Sprung arm for the rear caster of an indoor robot, which props the tail during hard towing.

Datum: hinge axis, on the robot's centreline; distances rearward and upward.
- Hinge: 6 mm pin between two cheeks 63.9 mm apart, in flanged polymer bushes (8 mm outside, 4 mm long, 12 × 1 mm flange).
- Caster: M8 stem, 76 mm back, its level seat facing down 9 mm up. The wheel touches the floor up to 11 mm behind the stem.
- Spring: 22 mm outside, 28 N, pressing down round the stem's nut.
- Height screw: M4, 55 mm back, hangs the arm at rest and must be adjustable.
- Movement: 5.9 degrees upward, ended by a rubber stop over the stem.
- Load at the wheel: 25 N when towing hard, 100 N with the arm on its stop.
- Room: chassis 14.2 mm below the hinge; solenoid 11 mm ahead.
- 1,500 a year.

The hinge needs width to keep the caster upright, but the caster end needs only a seat. So the arm is a channel at the hinge that narrows to a flat tongue, laser-cut from 3.04 mm DC01 with two ears bent down, and zinc-plated.

The ears are 61.4 mm apart outside. With two 1 mm bush flanges that leaves 0.5 mm of play between the cheeks. They reach 7.5 mm below and ahead of the axis, clear of chassis and solenoid, and are reamed in line for the bushes.

The stop stands over the stem, so a 100 N blow bends the tongue only through the wheel's 11 mm offset: 1.1 Nm. Beside the 8.4 mm stem hole, where 20.7 mm of width remains, that is about 35 MPa.

The M4 hole for the height screw is tapped in the plate, so turning the screw sets the caster's height.

CAD program (build123d, mm):

```python
"""Caster arm. A channel at the pivot, which tapers to the caster's seat.
+X is forward; the origin lies on the floor under the caster's stem, so the hinge axis is at x = 76, z = 35."""

from build123d import *

PLATE, BEND_R = 3.04, 3  # 11 gauge steel
CASTER_TOP = 43
STEM_D = 8
REAR_HAT = dict(length=26, half=35, under=77, screws=(-7, 7))
ARM_L = 76
ARM_TAIL = 12.5
PIVOT_Z = 35
PIVOT_EAR = 7.5
CASTER_HANG = 1
BUSH_D = 8
BUSH_FLANGE = (12, 1)
ARM_Z, ARM_HALF = CASTER_TOP + CASTER_HANG, REAR_HAT["half"] - PLATE - BUSH_FLANGE[1] - 0.26
HANGER_X = 21
CUT = Mode.SUBTRACT


def folded(plane, points, t, r):
    """The section of a strip t thick that lies to the left of the points, with square bends of inside radius r."""
    ways = [(Vector(b) - Vector(a)).normalized() for a, b in zip(points, points[1:])]
    lefts = [Vector(-w.Y, w.X) * t for w in ways]
    other = [Vector(p) + n for p, n in zip(points, [lefts[0], *(a + b for a, b in zip(lefts, lefts[1:])), lefts[-1]])]
    with BuildSketch(plane) as s:
        with BuildLine():
            Polyline(*points, *other[::-1], close=True)
        make_face()
        for p, q, a, b in zip(points[1:], other[1:], ways, ways[1:]):
            inner, outer = (q, p) if a.cross(b).Z > 0 else (p, q)
            fillet(s.vertices().sort_by_distance(inner)[0], r)
            fillet(s.vertices().sort_by_distance(outer)[0], r + t)
    return s.sketch


inner, flat, low, neck = ARM_HALF - PLATE, ARM_HALF - PLATE - BEND_R, PIVOT_Z - PIVOT_EAR, ARM_L - 20
with BuildPart() as p:
    extrude(folded(Plane.YZ.offset(neck), [(-inner, low), (-inner, ARM_Z), (inner, ARM_Z), (inner, low)], PLATE, BEND_R), ARM_L + PIVOT_EAR - neck, dir=(1, 0, 0))
    fillet(p.edges().filter_by(Axis.Y).group_by(Axis.Z)[0], 5)
    with BuildSketch(Plane.XY.offset(ARM_Z)) as s:
        Polygon((-ARM_TAIL, -ARM_TAIL), (neck, 1 - flat), (neck, flat - 1), (-ARM_TAIL, ARM_TAIL), align=None)
        fillet(s.vertices().group_by(Axis.X)[0], 10)
        Circle(STEM_D / 2 + 0.2, mode=CUT)
        with Locations((HANGER_X, 0)):
            Circle(4 / 2, mode=CUT)
    extrude(amount=PLATE)
    with Locations((ARM_L, 0, PIVOT_Z)):
        Cylinder(BUSH_D / 2, 2 * ARM_HALF, rotation=(90, 0, 0), mode=CUT)

result = p.part
```
